We need a weather and finger guard for the driven end of the right upper carriage: five a year.

Origin midway between the axles, X away from the cable, Y rearward, Z along the axles. The side plates' outer faces are at Z ±28, with M4 threads at (7, 120) and (30, 33). Tyres of 78 turn about Y 100. On the −Z side a 10 mm lug stands at Y 49, up to X 31, and a 44 mm square motor flange at Y 100. The 36 mm motor reaches Z −159.5. Its plug, 18 by 7, faces +X at Z −125, with a 5 mm cable in a grommet for a 22 hole. A brake lever at Z −143 reaches 49 from the motor's axis toward the cable and swings 25° each way. Ribs on the cable pass within 30.6 of the axles at Z 0. Keep Y 0 to 10 free for a rod. It must come off with the carriage in place.

Five a year of a box with a side pod calls for no tooling, so I sinter it from PA12 with 2 mm walls.

It slides on from outside along X, with the side toward the cable open. Slots in the −Z wall let it pass the lug and the motor's flange. The inner faces lie on the side plates, and M4 screws hold it there through 4.5 holes. Inside, the tyres have 5 mm to the end wall.

The pod round the motor is 50 wide, which leaves 5 a side, and its end slopes from Z −164 to −170. It is also open toward the cable, so the brake lever can swing and be reached by a line. The 22 mm grommet hole faces the plug, and is large enough to pass it.

The end wall would reach X −31 and catch a rib at 30.6. A shallow scallop of 100 radius cuts it back to 27.5, which clears the rib by 3. The hood starts at Y 10, clear of the rod.

The part in build123d (millimetres):

```python
"""Right rear hood."""

from build123d import *

UP = (Align.CENTER, Align.CENTER, Align.MIN)
CLEAR = {3: 3.4, 4: 4.5, 5: 5.5, 6: 6.6}  # clearance holes
PLATE_Y = 50
PLATE_T = 4
PLATE_FACE = PLATE_Y + PLATE_T
WHEELBASE, GAUGE, CHEEK_T = 200, 44, 6
AXLE_Y = WHEELBASE / 2
OUTER = GAUGE / 2 + CHEEK_T
HOOD_SCALLOP_R, HOOD_SCALLOP = 100, 3.5  # lets a rib of 5 pass under the hoods
FLANGE_PITCH = 34
MOTOR_PLUG_Z = -125
LUG_T = 10
LUG_R = 10
LUG_PITCH = 42
LUG_Y = PLATE_FACE - LUG_T / 2
TIE_SPACER_D = 10
HOOD_SCREWS = [(7, 120), (30, 33)]
HOOD_X, HOOD_END, HOOD_GAP, HOOD_WALL, HOOD_R = (-31, 46), 146, 10, 2, 7
CROWN_H, CROWN_FOOT, CROWN_TOP, CROWN_R, CROWN_SPANS = 7, 44, 38, 4, {"front": (104, 84), "rear": (136, 128)}
POD_W, POD_X, POD_ENDS, POD_R, GROMMET_HOLE = 50, (-23, 38), (-170, -164), 4, 22  # the grommet's hole passes the motor's plug


def pierce(d):
    Cylinder(d / 2, 400, mode=Mode.SUBTRACT)


def facing(point, way):
    """A place whose z axis points that way."""
    return Plane(point, z_dir=way).location


ARM_CLAMP = (FLANGE_PITCH / 2, FLANGE_PITCH / 2 - AXLE_Y)


def hood_form(end, wall):
    """An upper hood of the right carriage, toward that end of Y; with wall, the room inside it."""
    half, top, far = OUTER + HOOD_WALL - wall, HOOD_X[1] - wall, HOOD_END - wall
    with BuildPart() as form:
        with Locations(((HOOD_X[0] - 2 * wall + top) / 2, end * (HOOD_GAP - 2 * wall + far) / 2, 0)):
            Box(top - HOOD_X[0] + 2 * wall, far - HOOD_GAP + 2 * wall, 2 * half)
        fillet(form.edges().filter_by(lambda e: e.center().X > HOOD_X[0] + 1 and end * e.center().Y > HOOD_GAP + 1), HOOD_R - wall)
        sections = []
        for x, reach, wide in zip((top, top + CROWN_H), CROWN_SPANS["rear" if end > 0 else "front"], (CROWN_FOOT, CROWN_TOP)):
            near = HOOD_GAP + 2 + (x - top) / 3 + wall
            with BuildSketch(Plane.YZ.offset(x), mode=Mode.PRIVATE) as section:
                with Locations((end * (near + reach - wall) / 2, 0)):
                    RectangleRounded(reach - wall - near, wide - 2 * wall, CROWN_R - wall)
            sections.append(section.sketch)
        loft(sections, ruled=True)
        if end > 0:  # the motor's pod, open toward the stay cable
            with BuildSketch(Plane.XZ.offset(-AXLE_Y)):
                inner, outer = POD_X[0] - wall, POD_X[1] - wall
                Polygon((inner, 0), (inner, POD_ENDS[0] + wall), (outer, POD_ENDS[1] + wall), (outer, 0), align=None)
            extrude(amount=POD_W / 2 - wall, both=True)
            fillet(form.edges().filter_by(lambda e: e.center().Z < -2 * OUTER and e.center().X > 0), POD_R - wall)
    return form.part


end = 1

with BuildPart() as hood:
    add(hood_form(end, 0))
    add(hood_form(end, HOOD_WALL), mode=Mode.SUBTRACT)
    with Locations((LUG_PITCH / 2 + LUG_R + 1, end * LUG_Y, -OUTER)):  # slides on past the lug
        Box(2 * LUG_PITCH, LUG_T + 1, 4 * HOOD_WALL, align=(Align.MAX, Align.CENTER, Align.CENTER), mode=Mode.SUBTRACT)
    with Locations(facing((HOOD_X[0] + HOOD_SCALLOP - HOOD_SCALLOP_R, 0, 0), (0, 1, 0))):
        pierce(2 * HOOD_SCALLOP_R)
    with Locations(*[(x, end * y) for x, y in HOOD_SCREWS]):
        Cylinder(CLEAR[4] / 2, 2 * OUTER + 4 * HOOD_WALL, mode=Mode.SUBTRACT)
    if end > 0:
        with Locations((0, AXLE_Y, -OUTER)):  # and past the motor's flange
            Box(GAUGE, POD_W - 2 * HOOD_WALL, HOOD_WALL, align=(Align.MAX, Align.CENTER, Align.MAX), mode=Mode.SUBTRACT)
        with Locations(facing((POD_X[1], AXLE_Y, MOTOR_PLUG_Z), (1, 0, 0))):
            pierce(GROMMET_HOLE)
    else:
        with Locations((*ARM_CLAMP, 0)):  # only a front hood has this hole, for a camera's arm
            Cylinder(TIE_SPACER_D / 2 + 0.5, GAUGE, align=UP, mode=Mode.SUBTRACT)

result = hood.part
```
